We need the block that joins a two-bladed helicopter rotor to its mast. Datum: the point where the rocking axis crosses the mast's axis.

- Mast: 19.96 mm, ends 16 mm below the datum, with 5.1 mm cross-holes at 32 and 46 mm below, parallel to the blades, for M5 bolts.
- Spindle: 17.5 mm, lies along the blades and rocks 4° each way. Rubber rings, 26 mm across and 8 mm long, centre it, their outer faces 24 mm from the datum.
- Rocking pin: 8 mm, square to the blades, in two bushes 10 mm across and 8 mm long, ending 19 mm out.
- Two M4 pivots for the scissor arms: 57 mm below, at (−14, +16) and (+14, −16) mm from the mast's axis, with x along the blades and y to the left of x, seen from above.

The blade grips begin 26.5 mm out, and the pitch arms pass 26 mm to the side. Torque is 62 N m, lift 900 N; the blades' pull stays in the spindle. Thirty a year.

Bores meet here from three directions, so the hub is milled from one block of 7075-T6, worked from all six sides.

The head is 48 × 38 × 34 mm and stays inside the grips and pitch arms. A 22 mm passage lets the spindle rock: at 4° it still has about 1 mm of room. Both ends are opened to 26 mm for the rubber rings. A 10 mm cross-bore takes the bushes. Torque loads each with 62 / 0.030 = 2.1 kN, which is 32 MPa on its 8 × 8 mm.

Below is a neck of 38 × 32 mm with a 20 mm bore for the mast. A 2 mm slit splits it, and the two M5 bolts draw it tight; one half has clearance holes, the other threads. The bolts also pass through the mast. If the grip slipped, they would see about 110 MPa in shear.

The pivots' threads lie beside the mast bore, clear of the slit.

The part in build123d (millimetres):

```python
"""Hub. The blades lie along x. Its neck is slit, and two bolts draw it onto the mast and pass through both."""

import math
from build123d import *

PITCH = {3: 0.5, 4: 0.7, 5: 0.8, 6: 1, 8: 1.25, 10: 1.5}  # metric coarse threads
CORE = {3: 2.5, 4: 3.3, 5: 4.2, 6: 5, 8: 6.8, 10: 8.5}  # their tap drills
CLEAR = {3: 3.4, 4: 4.5, 5: 5.5, 6: 6.6, 8: 8.4, 10: 11}  # their clearance holes
LEAD_IN = 0.5  # chamfer on seats, sockets and shaft ends
MAST_D = 20
MAST_TOP = 808
SWASH_Z = 714
LINK_R = 32
SCISSOR_ARM = 46
SCISSOR_LINK = 53
SCISSOR_W = 32
HUB_Z = 824
HUB_HALF, HUB_H, NECK_HALF, NECK_FOOT, HUB_SLIT, MAST_BOLTS_Z = 24, 34, 19, 758, 2, (778, 792)
DAMPER = (26, 8)
TEETER_BUSH = (10, 8, 8)
GRIP_HALF = 19
MAX = (Align.CENTER, Align.CENTER, Align.MAX)
DOWN = (0, 0, -1)
SIDES = (-1, 1)


def sin(degrees):
    return math.sin(math.radians(degrees))


def cos(degrees):
    return math.cos(math.radians(degrees))


def facing(point, way):
    """A place on a face whose z points out of the work."""
    return Location(Plane(point, z_dir=way))


def bore(d, depth, places, lead_in=0):
    with Locations(*places):
        Cylinder(d / 2, depth, align=MAX, mode=Mode.SUBTRACT)
        if lead_in:
            Cone(d / 2, d / 2 + lead_in, lead_in, align=MAX, mode=Mode.SUBTRACT)


def tapped(d, depth, places):
    """A blind thread with its drilled core."""
    bore(d, depth, places)
    bore(CORE[d], depth + 2 * PITCH[d], places)


def radial(radius, z, angles):
    return [facing((radius * cos(a), radius * sin(a), z), (cos(a), sin(a), 0)) for a in angles]


SCISSOR_PIVOT, SLIT_TOP = (LINK_R - SCISSOR_ARM, SWASH_Z + SCISSOR_LINK), MAST_BOLTS_Z[1] + 9 - HUB_Z

foot, head = NECK_FOOT - HUB_Z, -HUB_H / 2
with BuildPart() as hub:
    with BuildSketch(Plane.XY.offset(head)):
        RectangleRounded(2 * HUB_HALF, 2 * GRIP_HALF, 3)
    extrude(amount=HUB_H)
    chamfer(hub.faces().sort_by(Axis.Z)[-1].edges(), 1.5)
    with BuildSketch(Plane.XY.offset(foot)):
        RectangleRounded(2 * NECK_HALF, SCISSOR_W, 2)
    extrude(amount=head - foot)
    bore(MAST_D, MAST_TOP - NECK_FOOT + 0.5, [facing((0, 0, foot), DOWN)], LEAD_IN)
    bore(DAMPER[0] - 4, 2 * HUB_HALF, radial(HUB_HALF, 0, [0]))
    bore(DAMPER[0], DAMPER[1], radial(HUB_HALF, 0, (0, 180)), LEAD_IN)
    bore(TEETER_BUSH[0], 2 * GRIP_HALF, radial(GRIP_HALF, 0, [90]))
    with BuildSketch(Plane.XZ):
        with Locations((0, foot)):
            SlotOverall(2 * (SLIT_TOP - foot), HUB_SLIT, rotation=90)
    extrude(amount=GRIP_HALF, both=True, mode=Mode.SUBTRACT)
    for z in MAST_BOLTS_Z:
        bore(CLEAR[5], NECK_HALF, radial(NECK_HALF, z - HUB_Z, [0]))
        bore(5, NECK_HALF, radial(NECK_HALF, z - HUB_Z, [180]))
    tapped(4, 7.5, [facing((side * SCISSOR_PIVOT[0], side * SCISSOR_W / 2, SCISSOR_PIVOT[1] - HUB_Z), (0, side, 0)) for side in SIDES])

result = hub.part
```
